In the first joint of a robot arm, this ring turns with the gear and passes its torque to the hub of the next link. 200 are needed a year.

Positions are from the rear face of its bearing, forward positive:
- Crossed roller bearing, 60 mm bore, from 0 to 13.
- Hub: 60.03 mm pilot bore from 13 to 18, where its web begins. The web is 12 thick, with seven M6 × 20 screws and one 4 mm dowel on a 48 mm circle. The hub must press on the bearing's ring and not on this part.
- Gear cup: boss 40 across and 3 thick, front face at −2, held by eight M6 × 12 screws from behind on a 30 mm circle.
- Cable tube on the axis: 11.99 mm end, pressed in 12 mm from behind.
- Fixed housing: 84 mm bore round the rear, narrowing at −4.5.
- Peak torque 200 N m, in both directions.

The hardest place is the gear cup's bolt circle. Eight screws at 15 mm radius must each hold 200 / (8 × 0.015) = 1.7 kN by friction, which at 0.15 takes 11 kN of preload. That calls for steel threads, so the ring is turned from quenched and tempered 42CrMo4.

The cup's boss is only 3 mm thick, and a screw that short soon loses its tension. Each thread is therefore counterbored by 3 mm: the screw stretches over 6 mm, one diameter, and still has 6 mm of thread.

The bearing's seat is ground to 60.01 and runs on to 17.8, so the same diameter pilots the hub. It ends 0.2 mm short of the hub's web, and the hub screws clamp the bearing against the 67 mm shoulder behind. A 40.02 recess, 1.5 deep, centres the cup. The 11.96 bore grips the cable tube with 0.03 mm of interference.

The model, in CadQuery:

```python
"""Base output ring. Forward is up; z = 0 is the split between the joint's fixed and turning links, 20 mm ahead of the bearing's rear face."""

import cadquery as cq

PITCH = {6: 1}
TAP_DRILL = {6: 5}
CLEARANCE = {6: 6.6}
lead_in = 0.5  # chamfer on bores, spigots and seats
race_fit, pin_fit = 0.01, 0.02  # interference of a bearing's ring, and of a pin in its reamed hole
cup_pilot = 1.5
clamp_gap = 0.2  # under a nose and under a hub, so that their screws clamp the rings of the roller bearing

race_z, race = -7, (60, 90, 13)
flange, pilot_z, web_z = 3.5, -2, -10
hub_screws = (8, 6, 20, 48)  # count, size, length, circle
dowel, dowel_l = 4, 10
boss = (20, 40, 3)
cup_screws = (8, 6, 12, 30)
tube_ball = (12, 18, 4)

race_back = race_z - race[2]
flex_z = race_back - flange + cup_pilot


def outline(profile):
    """Radius and z of the corners of a turned section, from rows of diameter, z and, if it has one, the corner's chamfer."""
    corners, points = [cq.Vector(p[0] / 2, p[1]) for p in profile], []
    for k, (row, p) in enumerate(zip(profile, corners)):
        sides = (corners[k - 1], corners[(k + 1) % len(corners)])
        points += [p + (q - p).normalized() * row[2] for q in sides] if len(row) > 2 else [p]
    return [(p.x, p.y) for p in points]


def turned(points):
    return cq.Workplane("XZ").polyline(points).close().revolve(360, (0, 0, 0), (0, 1, 0))


def hole(d, depth):
    """A drilled hole; depth is that of its full diameter."""
    r = d / 2
    return turned([(0, -0.6), (r, -0.6), (r, depth), (0, depth + 0.6 * r)]).val()


def tapped(size, thread):
    r, depth = TAP_DRILL[size] / 2, thread + 3 * PITCH[size]
    return turned([(0, -0.6), (size / 2, -0.6), (size / 2, thread), (r, thread), (r, depth), (0, depth + 0.6 * r)]).val()


def place(points, cutter):
    return points.eachpoint(lambda loc: cutter.moved(loc), useLocalCoordinates=True)


# It carries the roller bearing's inner ring, pilots the flexspline behind and the hub in front, and holds the wire tube.
seat, shoulder, top, end, bore = race[0] + race_fit, race[0] + 7, pilot_z - clamp_gap, flex_z - cup_pilot, tube_ball[0] - 2 * pin_fit
profile = [(bore, top, 0.3), (seat, top, lead_in), (seat, race_back), (shoulder, race_back), (shoulder, end, 0.3), (boss[1] + 0.02, end, 0.3),
           (boss[1] + 0.02, flex_z), (bore, flex_z, 0.3)]
ring = turned(outline(profile))

# The first place on the hub's circle has a dowel instead of a screw.
count, size, length, circle = hub_screws
step = 360 / count
front = cq.Workplane(cq.Plane(origin=(0, 0, top), xDir=(1, 0, 0), normal=(0, 0, -1)))
ring = ring.cut(place(front.polarArray(circle / 2, step, 360 - 2 * step, count - 1), tapped(size, length + web_z + top + 1.5)))
ring = ring.cut(place(front.pushPoints([(circle / 2, 0)]), hole(dowel - pin_fit, dowel_l / 2 + 1.5)))

# The flexspline's boss is thin, so its threads are counterbored: each screw stretches over a diameter.
count, size, length, circle = cup_screws
cup_points = cq.Workplane("XY", origin=(0, 0, flex_z)).polarArray(circle / 2, 180 / count, 360, count)
ring = ring.cut(place(cup_points, tapped(size, length - boss[2] + 1.5)))
ring = ring.cut(place(cup_points, hole(CLEARANCE[size], size - boss[2])))

result = ring
```
